Two copper blades swing down over this fixed contact and grip it, closing one pole of a 1000 A switch. Heights are from the top of the strip on which it stands.

- The strip is 8 mm thick, with a mortise of 40.2 x 8.1 mm. Below it, a keyway 50 x 8.2 mm and 3 mm deep may locate the contact.
- The blades pivot 50 mm high, 100 mm from the contact's centre. Their tips pass that centre by 9 mm, and their lower edges come to 27.5 mm.
- They arrive 7.7 mm apart and must sit 8 mm apart, pressed with 260 N.
- A 3 mm thick steel toe, in the middle plane, comes to rest on top at 59 mm, with up to 700 N.
- At most 3.5 A/mm².
- Production is 9,000 a year.

A plain upright plate does the work: 54 x 8 mm hard copper, notched and cropped from flat bar, then tinned. It runs at 2.3 A/mm², and its 40 mm tenon at 3.1.

The blades arrive 0.3 mm too close, so the top must spread them. Both faces are milled to a 30 mm radius over the last 9 mm, tangent to the flats. The top is then 5.2 mm wide, and the blades meet a slope of only about 6°. The flats below overlap each blade by 36 x 22.5 mm. The top still carries the full 3 mm of the toe; 700 N on about 47 mm² is 15 MPa.

The tenon passes through the strip and 2.4 mm into the keyway, which sets the post's plane. Its two end corners are staked outward under the strip to hold it during soldering.

The model, in OpenSCAD:

```openscad
// Contact post.

$fn = 96;

BAR_T = 8;
POST_W = 54;
CONTACT_POST_H = 59;
// a post's tenon runs through its strip and is staked at both corners
TENON_W = 40;
KEY_H = 2.4;
STAKE_W = 4;
STAKE_OUT = 2;
TENON_L = BAR_T + KEY_H;
STAKE_H = KEY_H * STAKE_W / (STAKE_W + STAKE_OUT);
// curved lead-in that spreads the blades, tangent to the contact faces
LEAD_L = 9;
LEAD_R = 30;

crest = CONTACT_POST_H - LEAD_L;
eps = 0.01;

module post_profile() {
    steps = 24;
    sweep = asin(LEAD_L / LEAD_R);
    lead = [for (i = [0 : steps])
        let (a = sweep * i / steps)
        [BAR_T / 2 - LEAD_R * (1 - cos(a)), crest + LEAD_R * sin(a)]];

    polygon(concat(
        [[-BAR_T / 2, 0], [BAR_T / 2, 0]],
        lead,
        [for (i = [steps : -1 : 0]) [-lead[i][0], lead[i][1]]]
    ));
}

// rectangle centred on x, from y = bottom to y = top
module band(width, bottom, top) {
    translate([-width / 2, bottom])
        square([width, top - bottom]);
}

module tenon_profile() {
    band(TENON_W, -BAR_T, eps);
    band(TENON_W - 2 * STAKE_W, -TENON_L, eps);
    band(TENON_W + 2 * STAKE_OUT, -BAR_T - STAKE_H, -BAR_T);
}

union() {
    rotate([90, 0, 90])
        linear_extrude(height = POST_W, center = true)
            post_profile();
    rotate([90, 0, 0])
        linear_extrude(height = BAR_T, center = true)
            tenon_profile();
}
```
